Please design the rod that links a gripper's piston to its two finger levers. z = 0 is the piston's lower face; the rod points down.

The piston has an M6 thread, 11 deep. Just below it is a gland with an 8 mm bore, 15 long, and an O-ring that rubs on the rod. As the piston rises by 7.84, the gland's lower end moves from z = −15 to z = −22.84 relative to the rod.

Each lever ends in a round nose, Ø7, lying across the gripper at 7.5 to 8 mm from the rod's axis, one on either side. The rod must hold both at z = −30.6. The levers behind the noses are 5 thick and tilt by up to 10°. The rod must drive them both ways with almost no play, and may turn on its axis.

It pulls with 264 N and pushes with 295 N. 60 a year, wiped surroundings.

Since the rod may turn, its drive for the levers is round as well: a spool of two Ø20 discs on a Ø6 neck. It works at any angle, so nothing has to be clocked when the thread is tightened. The slot is 7.06 mm wide, 0.06 more than the noses.

The discs are 2.5 mm thick. Half the pull, 132 N on a lever of up to 5 mm, bends a disc to about 67 MPa at the neck, if half the neck's girth, 9.4 mm, carries it. The upper disc starts at z = −24.6, so it stays 1.7 mm below the gland at full lift.

The sliding part is Ø7.96 in the gland's 8 mm bore. At the top a shoulder seats on the piston, followed by a 2 mm relief of Ø4.6 and the M6 thread. That relief is the thinnest section, and 264 N puts 16 MPa on it.

303 stainless turns cleanly and will not rust under the seal. Rod and thread are turned in one chucking, the spool in a second.

The part in build123d (millimetres):

```python
"""Piston rod. The piston's lower face, the brief's z = 0, lies at z = -128.4 here; up is the same."""

from build123d import *

def profile(*steps):
    """Half section of a turned piece as (r, z), from (diameter, z) or (diameter, z, chamfer)."""
    points = [Vector(s[0] / 2, s[1]) for s in steps]
    out = []
    for k, (step, p) in enumerate(zip(steps, points)):
        beside = (points[k - 1], points[(k + 1) % len(points)])
        out += [p + (q - p).normalized() * step[2] for q in beside] if len(step) > 2 else [p]
    return [(round(p.X, 4), round(p.Y, 4)) for p in out]


SLIP = 0.04
LINK_TOP = (37, -159)
NOSE = (7.5, LINK_TOP[1])
NOSE_D = 7
PISTON_ROD_D = 8
SPOOL_D = 20
SPOOL_T = 2.5
GLAND_TOP = -131
OPEN_STROKE = 2.6
PISTON_END = GLAND_TOP + OPEN_STROKE
STUD_END = PISTON_END + 9.5  # the rod's thread is blind in the piston, so no air passes the seal by it
SPOOL_LOW, SPOOL_HIGH = NOSE[1] - NOSE_D / 2 - 0.03, NOSE[1] + NOSE_D / 2 + 0.03
PISTON_ROD = profile((0, SPOOL_LOW - SPOOL_T), (SPOOL_D, SPOOL_LOW - SPOOL_T, 0.5), (SPOOL_D, SPOOL_LOW), (6, SPOOL_LOW), (6, SPOOL_HIGH), (SPOOL_D, SPOOL_HIGH),
                     (SPOOL_D, SPOOL_HIGH + SPOOL_T, 0.5), (PISTON_ROD_D - SLIP, SPOOL_HIGH + SPOOL_T), (PISTON_ROD_D - SLIP, PISTON_END, 0.3), (4.6, PISTON_END),
                     (4.6, PISTON_END + 2), (6, PISTON_END + 2), (6, STUD_END, 0.7), (0, STUD_END))


def outline(points, plane=Plane.XY, radius=0):
    with BuildSketch(plane) as sketch:
        area = sum(a[0] * b[1] - b[0] * a[1] for a, b in zip(points, [*points[1:], points[0]]))
        Polygon(*(points if area > 0 else points[::-1]), align=None)
        if radius:
            fillet(sketch.vertices(), radius)
    return sketch.sketch


def half_section(points):
    return outline(points, Plane.XZ)


def drill(*tables):
    """Cuts tables of holes out of the piece that is being built."""
    for h in tables:
        steps = [(0, h.sink), (h.sink_d, h.sink), (h.sink_d, 0)] if h.sink else [(0, 0)]
        if h.countersink:
            steps += [(h.countersink, 0), (h.d, (h.d - h.countersink) / 2), (h.d, -h.depth)]
        elif h.thread:
            steps += [(h.thread, 0), (h.thread, -h.thread_depth)] + ([] if h.through else [(h.d, -h.thread_depth), (h.d, -h.depth)])
        else:
            steps += [(h.d, 0), (h.d, -h.depth)] + ([(h.d - 0.2, -h.depth), (h.d - 0.2, -h.depth - 1)] if h.ream and not h.through else [])
        with BuildPart(mode=Mode.PRIVATE) as cutter:
            revolve(half_section(profile(*steps, (0, steps[-1][1]))), Axis.Z)
        with Locations(*h.seats()):
            add(cutter.part, mode=Mode.SUBTRACT)


section = PISTON_ROD
holes = None

with BuildPart() as piece:
    revolve(half_section(section), Axis.Z)
    drill(*(holes or {}).values())

result = piece.part
```
